- Cross plate inside the welded box arm of a small excavator.
- Two brackets stand on the arm's top plate and carry hydraulic cylinders. Each is 15 mm thick, with 48 mm between them, and both end at the same station. There they press on the top plate or pull at it.
- Datum: that station, on the top plate's inner face. The plate stands square to the top plate, directly under the brackets' ends.
- The box is 108 mm wide inside and about 142 mm deep there. Top, bottom and sides are 6 mm plate.
- Estimated load: 30 kN on the two bracket ends together, reversing with every stroke.
- The chamber on one side has no other opening, and the box is welded shut afterwards.
- One per machine, 12 a year.

The bracket ends stand inboard of the arm's sides, so without support the 6 mm top plate has to carry their load outward by bending, and it reverses with every stroke. A plate set on edge beneath them takes the load in its own plane and hands it to the sides by shear.

I make it 10 mm thick, so that it still sits under the bracket ends if it is tacked a few millimetres off. Each end brings 15 kN. Spread through the top plate it bears on about 27 × 10 mm, or 56 MPa. Shear into each side is 15,000 / (142 × 10) = 11 MPa.

That holds only if the plate is welded to both sides. The last side closes the box over it, and no torch reaches that joint from inside, so the sides as drawn, without slots, leave out one of the two side welds, and with it the way for 15 kN. I therefore ask the designer of the arm's sides for two slots in each, 25 × 10 mm, over this plate's edge and starting 10 mm from the top and bottom plates. They show where to tack the plate, and are filled with weld from outside: 15,000 / (2 × 25 × 10) = 30 MPa.

Width and height simply fill the box, 108 by 142. A 30 mm hole in the middle joins the two chambers, so hot air can leave the closed one while the box is welded up. It lies where the plate has least to do. The material is S355, and laser cutting is the only step.

The model, in build123d:

```python
"""Arm baffle. Stands under the brackets' ends and takes their load straight to the side plates.
Its edges are to be welded from outside, through slots that those plates have yet to get.

x runs up from the bottom plate's inner face to the top plate's, y across the box, z back under the brackets.
The brief's datum lies at the upper end of x, at z = 5.
"""

from math import asin, atan2, cos, degrees, dist, hypot, radians, sin, tan
from build123d import *

THIN = 6
PLATE = 10
FLANGE_IN = 6
ARM_LONG, ARM_HALF, ARM_TIP_R = 1500, 60, 44
ARM_ROOT = ((-132, 120), (-22, -82))
HEEL_TOE = 545  # where the brackets end, along the arm's top


def polar(r, angle, centre=(0, 0)):
    return centre[0] + r * cos(radians(angle)), centre[1] + r * sin(radians(angle))


def heading(a, b):
    return degrees(atan2(b[1] - a[1], b[0] - a[0]))


def toward(a, b, along, left=0):
    """The point so far from a toward b, and so far to the left of that line."""
    return polar(left, heading(a, b) + 90, polar(along, heading(a, b), a))


def meet(line, left, other, other_left):
    """How far along a line, moved to its left, it crosses another."""
    start, mark = toward(*line, 0, left), toward(*other, 0, other_left)
    return turned((mark[0] - start[0], mark[1] - start[1]), -heading(*other))[1] / sin(radians(heading(*line) - heading(*other)))


def turned(point, angle):
    return polar(hypot(*point), heading((0, 0), point) + angle)


def grid(centre, wide, high):
    """Two or four points, so far apart about the centre."""
    return [(centre[0] + x, centre[1] + y) for x in sorted({-wide / 2, wide / 2}) for y in sorted({-high / 2, high / 2})]


def tangent(a, b):
    """The ends of the line from circle a to circle b. A circle is (x, y, r), r positive where the path turns left."""
    normal = heading(a, b) - degrees(asin((b[2] - a[2]) / dist(a[:2], b[:2]))) - 90
    return polar(a[2], normal, a), polar(b[2], normal, b)


def corner(before, point, after):
    """The circle that rounds the corner (x, y, r) of a polyline."""
    if len(point) == 2:
        return (*point, 0)
    turn = (heading(point, after) - heading(before, point) + 180) % 360 - 180
    r = point[2] if turn > 0 else -point[2]
    return (*toward(point, after, point[2] * tan(radians(abs(turn) / 2)), r), r)


def path(*points):
    """The circles of a polyline whose corners are (x, y) or (x, y, r)."""
    return [corner(points[k - 1], p, points[(k + 1) % len(points)]) for k, p in enumerate(points)]


def legs(circles):
    return [tangent(a, b) for a, b in zip(circles, circles[1:])]


def curves(circles, closed=False):
    """The lines and arcs of a path."""
    lines = legs([*circles, circles[0]] if closed else circles)
    edges = []
    for k, (start, end) in enumerate(lines):
        edges.append(Edge.make_line(start, end))
        following = lines[(k + 1) % len(lines)][0]
        if (closed or k + 1 < len(lines)) and dist(end, following) > 1e-6:
            edges.append(Edge.make_tangent_arc(end, Vector(end) - Vector(start), following))
    return edges


def filled(edges):
    face = Face(Wire(edges))
    return face if face.normal_at().Z > 0 else -face


def wrapped(*circles):
    """The face inside a band that runs anticlockwise round the circles."""
    return filled(curves(circles, closed=True))


def outline(*points):
    return wrapped(*path(*points))


def panel(centre, wide, high, r=0):
    (x0, y0), _, _, (x1, y1) = grid(centre, wide, high)
    return outline(*[(*p, r) if r else p for p in ((x0, y0), (x1, y0), (x1, y1), (x0, y1))])


def holes(d, points, depth=None):
    """Holes along z, or along the z of each place: through, or so deep."""
    with Locations(*points):
        Hole(d / 2, depth)


ARM_TOP = tangent((*ARM_ROOT[0], 0), (ARM_LONG, 0, -ARM_TIP_R))
ARM_BOTTOM = tangent((*ARM_ROOT[1], 0), (ARM_LONG, 0, ARM_TIP_R))
ARM_SKIN = FLANGE_IN + THIN
ARM_BAFFLE_LINE = [toward(*ARM_TOP, HEEL_TOE + PLATE / 2, left) for left in (-100, 0)]
ARM_BAFFLE = meet(ARM_BAFFLE_LINE, 0, ARM_BOTTOM, ARM_SKIN), meet(ARM_BAFFLE_LINE, 0, ARM_TOP, -ARM_SKIN)
ARM_INSIDE = 2 * (ARM_HALF - THIN)
long = ARM_BAFFLE[1] - ARM_BAFFLE[0]
wide = ARM_INSIDE
vent = 30
thick = PLATE

with BuildPart() as part:
    extrude(panel((long / 2, 0), long, wide), thick)
    if vent:
        holes(vent, [(long / 2, 0)])

result = part.part
```
